We need the roof of a squeegee's suction chamber. All sizes are in plan: x from the robot's centre line, y rearward.

Two upright ribs, 4 mm thick and 17 high, stand under it. The rear one spans radii 548 to 552 about (0, −244), over 60°; the front one 720 to 724 about (0, −434), over 36°. A 3 mm rubber blade lies on the rear rib's rear face and on the front rib's front face. Air leaves upward at (0, 297) into a pipe of 22 mm bore.

An arm's foot, 106 × 22 mm, sits on top, centred at (0, 282), with M5 fixings at x ±42, y 281. It presses down with 70 N. Two wheels at x ±170 carry this; their tabs, 8 × 20 mm, hang under the plate at (±180, 232).

The plate swings ±10° about (0, 218). Castors sweep circles of 42 mm radius about (±78, 218). Raised, the plate stands centred inside a guard: stay within x ±290 and y 316 there. It swings only when lowered, beneath the guard's lower edge. Dirty water. Yearly need: 1,000.

The chamber is a curved strip, so the roof is a crescent, laser cut flat from 3 mm stainless 304. Dirty water would get under a coating. Its rear edge has a radius of 556 mm, 1 mm past the rear blade, and its front edge 714 mm, 3 mm past the front blade. It is 32 mm deep in the middle, and its ends are cut square at x ±276, where the rear rib ends.

The crescent alone would leave the centres of the M5 studs 2 mm from its front edge, so a 110 × 24 mm pad widens it under the arm's foot. Two ears of 30 × 54 mm reach forward to the wheel tabs. All three stay clear of the castors when the plate swings.

The port is 20 × 14 mm: as wide as the gap between the ribs, and inside the pipe's bore.

Half the load at 170 mm gives 35 × 170 = 6 N m. The plate alone would see about 150 MPa at the port. Welded to the ribs, which have 385 mm³ between them, it sees under 16.

The part in CadQuery (millimetres):

```python
"""Squeegee plate."""

import math

import cadquery as cq

FRONT, REAR = -1, 1
SIDES = (1, -1)  # left, right
SHEET = 3
BLADE_Z = (30, 63)
BLADE_T = 3
BLADE_ARCS = {REAR: (308, 552, 60), FRONT: (286, 720, 36)}  # the face of each rib that carries a blade: apex, radius, angle
PORT_Y = 297
PORT = (20, 14)
KNOBS = [(s * 42, 281) for s in SIDES]
TRAIL_WHEEL = (170, 232)


def level(z):
    return cq.Workplane("XY", origin=(0, 0, z))


def blade_point(way, offset, x):
    apex, radius, _ = BLADE_ARCS[way]
    return x, apex - radius + math.sqrt((radius + offset) ** 2 - x**2)


def rounded_plate(x, y, width, height):
    return (
        level(BLADE_Z[1])
        .center(x, y)
        .rect(width, height)
        .extrude(SHEET)
        .edges("|Z")
        .fillet(6)
    )


rear = [blade_point(REAR, BLADE_T + 1, x) for x in (-276, 0, 276)]
front = [blade_point(FRONT, -BLADE_T - 3, x) for x in (276, 0, -276)]

plate = (
    level(BLADE_Z[1])
    .moveTo(*rear[0])
    .threePointArc(rear[1], rear[2])
    .lineTo(*front[0])
    .threePointArc(front[1], front[2])
    .close()
    .extrude(SHEET)
)
plate = plate.union(rounded_plate(0, KNOBS[0][1] + 2, 2 * KNOBS[0][0] + 26, 24))
for s in SIDES:
    plate = plate.union(rounded_plate(s * (TRAIL_WHEEL[0] + 5), TRAIL_WHEEL[1] + 12, 30, 54))
plate = plate.cut(level(BLADE_Z[1]).center(0, PORT_Y).slot2D(*PORT).extrude(SHEET))

result = plate
```
